A small indoor robot needs a top plate that carries 300 N of the buyer's equipment and passes a 200 N sideways blow, from a control panel hung beneath, into its posts. Measured in mm from the plate's centre, rearward and to the right, M6 screws in 22 mm caps, 5 mm thick, hold it at (±145,±153), on three posts and, at the rear right, on an arm from a post at (100,172); a surrounding rim, 409.2 mm square inside with 64.6 mm corners, is held from below by M3 screws at (±196,±75), (±75,±196) and (±179.6,±179.6), the panel by M3 at (-120,-178), (-30,-178) and (70,-178), and a camera by M3 at (-162,±20). Cables with 25 mm plugs pass at (-120,-45), the caps should lie nearly flush, no other screw may show on top, and 500 plates are needed a year.

The seventeen M3 screws from below must not break through the top, and that settles the thickness. In 8 mm of 6061-T6, holes drilled 6.6 mm deep at full width give 5.7 mm of thread. The 2.5 mm drill's point goes 0.75 mm further, and leaves 0.65 mm closed above.

Strength then follows easily. If two crossed strips, 100 mm wide, carry the 300 N along the 422 mm diagonals between the M6 screws, each sees about 15 MPa and sags 0.8 mm. Aluminium keeps this highest plate at about 3.5 kg.

It is laser-cut to 408 mm square with 64 mm corners, which leaves 0.6 mm all round to the rim. Cap seats of 22.3 mm are milled 4.5 mm deep, so the caps stand only 0.5 mm proud. A 32 mm hole lets the plugs through. The edges are broken on the mill before powder coating.

The part in CadQuery (millimetres):

```python
"""Roof plate. Its insets are measured from the robot's outer shell, 430 mm square with 75 mm corners."""

import math
import cadquery as cq

SIZE, CORNER = 430, 75
HALF, STRAIGHT = SIZE / 2, SIZE / 2 - CORNER
ROOF_T = 8
ROOF_INSET = 11
ROOF_HOLE, ROOF_HOLE_AT = 32, (-120, -45)
ROOF_THREAD, ROOF_DRILL = 5.7, 6.6  # blind M3 holes from below
PITCH = {2.5: 0.45, 3: 0.5, 4: 0.7, 6: 1, 8: 1.25}
CLEAR = {2.5: 2.9, 3: 3.4, 4: 4.5, 6: 6.6}
UPPER_POST_AT = (145, 153)
CAP_SEAT_D = 22.3
CAP_SUNK_ROOF = 4.5
RIM_SCREW_INSET, RIM_SCREW_AT = 19, 75
CAMERA_X = -184
CAMERA_BRACKET_SCREW = (22, 20)
PANEL_Y = -208
FACE_T = 2
HANGER_U = (-120, -30, 70)
HANGER_DEEP = 28
QUADRANTS = ((1, -1), (-1, -1), (1, 1), (-1, 1))


def corners(x, y):
    return [(sx * x, sy * y) for sx, sy in QUADRANTS]


def diagonal(inset):
    """The point in the middle of the rounded corner, so far inside the shell."""
    reach = STRAIGHT + (CORNER - inset) * math.cos(math.radians(45))
    return (reach, reach)


RIM_SCREWS = [(HALF - RIM_SCREW_INSET, RIM_SCREW_AT), diagonal(RIM_SCREW_INSET), (RIM_SCREW_AT, HALF - RIM_SCREW_INSET)]
ALL_RIM_SCREWS = [p for spot in RIM_SCREWS for p in corners(*spot)]
CAMERA_BRACKET_HOLES = [(CAMERA_BRACKET_SCREW[0], side * CAMERA_BRACKET_SCREW[1]) for side in (-1, 1)]
HANGERS = [(u, PANEL_Y + FACE_T + HANGER_DEEP) for u in HANGER_U]
ROOF_TAPS = ALL_RIM_SCREWS + HANGERS + [(CAMERA_X + x, y) for x, y in CAMERA_BRACKET_HOLES]


roof = (
    cq.Workplane("XY")
    .rect(SIZE - 2 * ROOF_INSET, SIZE - 2 * ROOF_INSET)
    .extrude(ROOF_T)
    .edges("|Z")
    .fillet(CORNER - ROOF_INSET)
)

# the roof hole and the blind tapped holes, upwards from the underside
roof = (
    roof.pushPoints([ROOF_HOLE_AT])
    .circle(ROOF_HOLE / 2)
    .cutBlind(ROOF_T)
    .pushPoints(ROOF_TAPS)
    .circle(3 / 2)
    .cutBlind(ROOF_THREAD)
    .pushPoints(ROOF_TAPS)
    .circle((3 - PITCH[3]) / 2)
    .cutBlind(ROOF_DRILL)
)

# the post screws, with their cap seats sunk into the top
roof = (
    roof.faces(">Z")
    .workplane(origin=(0, 0, ROOF_T))
    .pushPoints(corners(*UPPER_POST_AT))
    .cboreHole(CLEAR[6], CAP_SEAT_D, CAP_SUNK_ROOF)
)

result = roof
```
